Each long side of a packing machine's cabinet has a flat upright strip, 52 mm wide and 1.2 thick. This part stiffens it from inside and gives other pieces something to fix to. Heights are from the cabinet floor, distances from the strip's front edge, depths from its inner face.

- Stands on the floor and laps behind a top flange, flush with the strip, whose lower edge is at 728.5.
- Side panel: 4.2 tapping screws, 9 in front of the edge, at 71.5, 333.5 and 676.5.
- Electrics plate, about 4 kg on two posts: lies on a face 41 behind the edge; 4.2 tapping screws at depth 13.3, heights 318.5 and 678.5.
- On one side, two hinge lugs are welded to that same face at 18.5 and 725.5 and carry a 3 kg door.
- Indoors, wiped down daily.
- Left and right should be one part; 600 a year.

The fixings face two ways: the panel screws point into the cabinet's side, and the electrics plate needs a face square to it. A U-channel gives both from one strip of sheet. It is laser cut and folded from 1.5 mm 304, which matches a wiped-down cabinet and welds to it.

The web is 60 wide. Its rear leg stands 41 behind the strip's edge, where the plate and lugs need it. That leaves 19 in front, with the panel screws 10 from the front corner, clear of the bend. The legs are 25 deep, so the plate's screws at 13.3 sit near their middle. The length of 733.5 laps the top flange by 5.

All screw holes are 3.3 pilots. Those in the web are repeated at 20 either side of its middle, and those for the plate go through both legs. Half of them stay unused, but the same channel then fits either side.

CAD program (FreeCAD, mm):

```python
"""Post channel, lying on its web.

x is up, from the middle of its length; y runs across the web, from its middle; z is the depth from the strip's inner face.
The constants count heights from the ground, 66.5 below the cabinet floor. CHANNEL_X and POST_SCREW_X run along the cabinet, the way of y here, and are negative behind its front.
"""

import FreeCAD as App
import Part
from FreeCAD import Vector

Y = Vector(0, 1, 0)
Z = Vector(0, 0, 1)
NEAR, FAR = -1, 1  # either side of the web's middle
SIDES = (NEAR, FAR)
SKIN_PILOT = 3.3
SKIN = 1.2
STOUT = 1.5
TRAY_W = 500
TRAY_Z = 65
HALF_W = TRAY_W / 2 - STOUT
FLOOR_Z = TRAY_Z + STOUT
TOP_Z = 845
BORDER = 50
LINTEL_Z = TOP_Z - BORDER
CHANNEL_X, CHANNEL_W, CHANNEL_D = -371, 60, 25
POST_SCREW_X = -351
SCREW_ZS = (138, 400, 743)
ELECTRICS_Z = 565
ELECTRICS_HOLES = (468, 360)


def about(size):
    return -size / 2, size / 2


def drill(shape, d, depth, points, way=Z):
    return shape.cut([Part.makeCylinder(d / 2, depth, Vector(*point), way) for point in points])


def rounded_block(length, width, bottom, top, radius):
    """A block centred on x and y, its long bottom edges rounded."""
    box = Part.makeBox(length, width, top - bottom, Vector(-length / 2, -width / 2, bottom))
    edges = [
        e for e in box.Edges
        if abs(e.CenterOfMass.z - bottom) < 0.01 and abs(e.CenterOfMass.x) < 0.01
    ]
    return box.makeFillet(radius, edges)


def pan(length, width, depth, t):
    """A sheet on z = 0 with its long sides folded up."""
    outside = rounded_block(length, width, 0, depth, 2 * t)
    inside = rounded_block(length, width - 2 * t, t, depth, t)
    return outside.cut(inside)


length = LINTEL_Z + 5 - FLOOR_Z
middle = FLOOR_Z + length / 2
channel = pan(length, CHANNEL_W, CHANNEL_D, STOUT)
channel = drill(channel, SKIN_PILOT, STOUT, [(z - middle, s * (POST_SCREW_X - CHANNEL_X), 0) for z in SCREW_ZS for s in SIDES])
channel = drill(channel, SKIN_PILOT, CHANNEL_W, [(ELECTRICS_Z + v - middle, -CHANNEL_W / 2, HALF_W - SKIN - ELECTRICS_HOLES[0] / 2) for v in about(ELECTRICS_HOLES[1])], Y)

result = channel
Part.show(result)
```
